When a sushi roll is folded, its top plate has to turn over by itself. At each end a short link pushes on a lever fixed to that plate. Design the lever: two per machine, 1,000 a year.

Datum: the plate's hinge axis, with the plate lying flat; y back, z up.
- The hinge pin, 3 mm, passes through the lever, which turns on it.
- The link's pin is pressed in at y = 8, z = -2, in a 4 mm hole.
- The plate's end edge, where the lever is joined for good, runs from y = -18 to -4.5, with its top at z = -1.6.
- The link moves in a plane that starts 3.25 mm outside the plate's end.

The link pushes with 45 N, and with 125 N if the fold stalls. Plate and lever are coated and baked together before the link and its pin go on, and the assembly is washed nightly. One shape should serve both ends.

A flat lever can be turned over for the other end, so a single laser-cut shape serves both. The link's plane leaves 3.25 mm, and I use 3 mm stainless 304, which welds to the plate and stands the baking.

The outline follows its three duties: a 4.5 mm radius round the hinge, the same round the link's pin, and a tail that tapers to a 3 mm radius at y = -16. The tail lies along the plate's edge and gives the weld its length, so the push reaches the plate well away from the hinge.

The link's pin is 8.25 mm from the hinge. At 125 N that makes 1.03 N m. Through the hinge hole the 9 x 3 mm section has 38 mm³ left, which gives 27 MPa.

The hinge hole is 3.3 mm, an easy fit over the pin, while the 4 mm hole is made for a press fit, and is plugged during coating so that the pin grips bare steel. Both are made in one jig, because their spacing sets how far the plate turns.

The part in CadQuery (millimetres):

```python
"""Wing lever, drawn in its place on the machine: the plate's hinge axis is at y = 88, z = 148.1."""

import math
import cadquery as cq


def polar(centre, distance, angle):
    return centre[0] + distance * math.cos(math.radians(angle)), centre[1] + distance * math.sin(math.radians(angle))


def heading(a, b):
    return math.degrees(math.atan2(b[1] - a[1], b[0] - a[0]))


FORM_TOP = 146.5
FORM_Y = 121
FORM_PITCH = 22
HINGE_PIN = 3
LID_HINGE = FORM_Y - 1.5 * FORM_PITCH
HINGE_Z = FORM_TOP + 1.6
LINK_LID = (LID_HINGE + 8, HINGE_Z - 2)
LEVER_T = 3


def lobes(plane, circles):
    """A plate's outline round circles (centre, radius), anticlockwise, with straight edges between them."""
    ways = [heading(a, b) - 90 + math.degrees(math.asin((ra - rb) / math.dist(a, b))) for (a, ra), (b, rb) in zip(circles, circles[1:] + circles[:1])]
    outline = plane
    for k, (centre, r) in enumerate(circles):
        start, end = ways[k - 1], ways[k]
        first, middle, last = (polar(centre, r, start + (end - start) % 360 * f) for f in (0, 0.5, 1))
        outline = outline.lineTo(*first) if k else outline.moveTo(*first)
        outline = outline.threePointArc(middle, last)
    return outline.close()


def link_lever(circles, hinge, pin):
    """It sits on a hinge pin, and carries a pin of a side link."""
    return (
        lobes(cq.Workplane("YZ"), circles)
        .moveTo(*hinge).circle((HINGE_PIN + 0.3) / 2)
        .moveTo(*pin).circle(4 / 2)
        .extrude(LEVER_T)
    )


hinge = (LID_HINGE, HINGE_Z)

result = link_lever([((LID_HINGE - 16, FORM_TOP), 3), (LINK_LID, 4.5), (hinge, 4.5)], hinge, LINK_LID)
```
